A bracket behind an instrument's front panel holds the two pivots of its access door. Measure x back from the panel's front face, y left from the instrument's middle, z up from the bench, in mm.

- The panel is 2 thick, with 4.8 holes at y = 142, z = 297 and 427. Its folded side edge leaves room up to y = 166.
- Hinge axis: x = 13, y = 157.
- The door's two arms are 4 thick, at z = 272 to 276 and 448 to 452. They turn on shoulder screws, shoulder 5 x 8, with an M4 thread 5 long, entering from above and below. A 1 mm washer lies between bracket and arm at each pivot.
- The upper arm alone shall carry the weight; leave 1 free at the lower.
- Take the door, arms included, as 2 kg centred 157 from the axis. It swings 90°.
- 1,200 a year, for dry indoor use.

The door's weight tries to tip the bracket, so the pivots are set as far apart as the arms allow. The bracket fits between the arms and is 169 mm high. The arms' middles are 176 mm apart, so each pivot sees a sideways force of 20 N x 157 / 176 = 18 N.

A single strip of 4 mm mild steel, 30 mm wide, is folded back at both ends into a C. Both pivot holes are drilled and tapped after folding, in a jig that locates on the face against the panel, so their distance from the panel repeats from piece to piece. Pivots and panel screws thread straight into the steel, with nearly six turns of M4.

The upper face is at z = 447, which puts the washer under the upper arm. The lower face at z = 278 leaves the required 1 mm, so small errors in height cannot make the two arms fight over the load.

The weak point is the pivot holes' distance from the folds. The bend ends at x = 10 and the hole starts at 11, only 1 mm away. A hole cut in the flat strip should keep about two thicknesses, 8 mm, from the bend. Cut this close, it would be pulled oval in folding and its thread spoiled, so the pivot holes must not be cut with the strip.

The part in CadQuery (millimetres):

```python
"""Hinge bracket."""

import cadquery as cq

GAP = 1
SHEET = 2
LEG = 20
HINGE_X = 13
HINGE_Y = 157
HINGE_Z0 = 272
HINGE_Z1 = 452
HINGE_T = 4
WASHER_T = 1

z1 = HINGE_Z1 - HINGE_T - WASHER_T
z0 = HINGE_Z0 + HINGE_T + WASHER_T + GAP

# Folded at an inner radius of one thickness
inside = (
    cq.Workplane("XY", origin=(SHEET + HINGE_T, 149, z0 + HINGE_T))
    .box(LEG, 30, z1 - z0 - 2 * HINGE_T, centered=(False, True, False))
    .edges("|Y and <X")
    .fillet(HINGE_T)
)
bracket = (
    cq.Workplane("XY", origin=(SHEET, 149, z0))
    .box(LEG, 30, z1 - z0, centered=(False, True, False))
    .edges("|Y and <X")
    .fillet(2 * HINGE_T)
    .cut(inside)
)

bracket_screws = (
    cq.Workplane("YZ")
    .pushPoints([(142, HINGE_Z0 + 25), (142, HINGE_Z1 - 25)])
    .circle(4 / 2)
    .extrude(7)
)
hinge_pins = (
    cq.Workplane("XY", origin=(HINGE_X, HINGE_Y, z0))
    .circle(4 / 2)
    .extrude(z1 - z0)
)

result = bracket.cut(bracket_screws).cut(hinge_pins)
```
